The service panel on a robot's tail is held by four M4 × 8 screws. The wall it closes on is formed plastic, 2.9 mm thick, too thin and soft for a thread. Give each screw something to hold in: four per robot, 80 a year.

Taking the wall's outer face as datum: a foam gasket 2 mm thick lies on it and should end up squeezed to 1.4 mm, no more, however hard the screw is tightened. The panel on top is 2.8 mm thick, with 5.5 mm holes for the screws. These stand inside the gasket's ring, two above the opening that the panel covers and two below: their centres are 10 mm from the opening's edge, and at the nearest 5 mm from the gasket. Behind the wall there is free room of 15 mm or more, and the part can be put in from there before the tail is closed. The panel comes off at every service, so the thread must last. Water that gets past the screw must not reach the electronics inside.

The squeeze and the thread can be one part. A 9 mm pad goes through the wall from behind and stands 1.4 mm proud of its outer face. The panel lands on the pad, so the gasket always ends at 1.4 mm, whatever the torque.

A brass heat-set M4 insert, 6 mm long, sits in a 5.6 mm hole from the pad's face, because a thread cut in nylon wouldn't survive repeated service. The screw passes a 1 mm washer and 2.8 mm of panel and enters by 4.2, still more than its own diameter. Its clamping force runs from panel to pad to insert and never pulls on the glue.

Behind the wall the body widens to 16 mm. That gives a ring of about 135 mm² to bond, and more nylon round the insert's inner end. The hole is 8 mm deep in a piece 11 mm long, so 3 mm closes it against water that follows the thread. It doesn't stop water that creeps between panel and pad: that comes out inside the gasket, and from the upper two screws it can run down into the opening. So each screw has a bonded M4 sealing washer under its head, 9 mm across and 1 mm thick. Its rubber faces the panel and closes the 5.5 mm hole all round. Eighty small stepped plugs fit into the corner of a nylon print run, and PA12 takes the hot insert well.

The part in OpenSCAD (millimetres):

```openscad
// Panel boss. Its pad goes through the cap's wall, and sets the gasket's squeeze; the pad's face is z = 0.

$fn = 96;

INSERT_HOLE = 5.6;
GLUE_LINE = 0.1;
BOX_BACK = 453;
CAP_T = 2.9;
PANEL_Y = BOX_BACK + 1.4;

CAP_INSIDE = BOX_BACK - CAP_T - GLUE_LINE;
PAD_D = 9;

shoulder = CAP_INSIDE - PANEL_Y;

// Revolves a list of diameters and heights about z.
module turned(profile) {
    rotate_extrude()
        polygon([for (p = profile) [p[0] / 2, p[1]]]);
}

// The blind end stops water along the thread; a bonded sealing washer under the screw's head keeps it out of the panel's hole
turned([
    [0, -11],
    [16, -11],
    [16, shoulder],
    [PAD_D, shoulder],
    [PAD_D, 0],
    [INSERT_HOLE, 0],
    [INSERT_HOLE, -8],
    [0, -8]
]);
```
